The upper run of a rubber track sags between its end wheels and needs a support on the beam's flat steel roof.

- The belt's inner face runs 44 mm above the roof, at up to 0.5 m/s. The unsupported run weighs about 26 kg.
- Along its middle the belt has a drive hole every 72 mm, 36 mm long and 28 mm wide.
- Two rows of guide lugs hang 26 mm down from the belt. Their inner faces are 15 mm either side of the middle, and nothing may enter their path.
- A steel strip stands on the roof, 280 long, 20 high and 6 mm thick. It lies 6.5 to 12.5 mm inboard of the middle and has three M6 threads, 120 mm apart and 10 mm above the roof.
- Mud and water get in, and no one will grease it.
- It should be replaceable from outside the track, with the belt slackened and lifted.
- 240 a year.

The whole run weighs only about 260 N, and the end wheels carry part of that, so a plain sliding block can do the work of a roller, without bearings to seal. HDPE slides on wet rubber without grease.

The block is routed from 25 mm sheet, so the sheet's thickness is its width. That leaves 2.5 mm to the lugs on each side. It is 300 mm long and 44 mm high, and the top falls 18 mm over the last 50 mm at both ends to lead the belt on. The drive holes are wider than the block, but its flat top, 200 mm long, always bears on at least two of the bridges between them.

A rebate 6 mm deep and 21 mm high takes the steel strip within the block's width. It is 1 mm higher than the strip, so the block stands on the roof. Three M6 screws enter from the outer side with countersunk heads, out of the lugs' way. The top can wear by 15 mm; the lug tips are then still 3 mm above the roof.

The model, in CadQuery:

```python
"""Slider. Carries the upper run, between the guide lugs; it stands on the roof, with the strip in a rebate on its inboard side, toward -y. z is measured from the ground, with the roof at 258, and y from the belt's middle."""

import cadquery as cq

RAIL_H = 42
WHEEL_Z = 172
WHEEL_T = 25
WHEEL_R = WHEEL_Z - RAIL_H
BEAM_Z = (78, 258)
SLIDER_L = 300
SLIDER_SCREWS, SLIDER_Z, CLAMP_STRIP, REBATE_H = 120, 268, (20, 6), 21  # strip and screws lie within the slider's width, between the guide lugs, so that 15 can wear away

CLEAR = {3: 3.4, 4: 4.5, 5: 5.5, 6: 6.6, 8: 9, 10: 11, 12: 13.5, 16: 17.5, 20: 22}  # clearance holes, ISO 273
SUNK_HEAD = 2.24 * 6  # ISO 10642, M6

half, top = SLIDER_L / 2, WHEEL_Z + WHEEL_R
rebate = (
    cq.Workplane("XY")
    .box(SLIDER_L, CLAMP_STRIP[1], REBATE_H, centered=(True, False, False))
    .translate((0, -WHEEL_T / 2, BEAM_Z[1]))
)
slider = (
    cq.Workplane("XZ")
    .polyline([(-half, BEAM_Z[1]), (half, BEAM_Z[1]), (half, top - 18), (half - 50, top), (50 - half, top), (-half, top - 18)])
    .close()
    .extrude(WHEEL_T / 2, both=True)
    .cut(rebate)
    .copyWorkplane(cq.Workplane("ZX", origin=(0, WHEEL_T / 2, SLIDER_Z)))
    .pushPoints([(0, k * SLIDER_SCREWS) for k in (-1, 0, 1)])
    .cskHole(CLEAR[6], SUNK_HEAD, 90)
)

result = slider
```
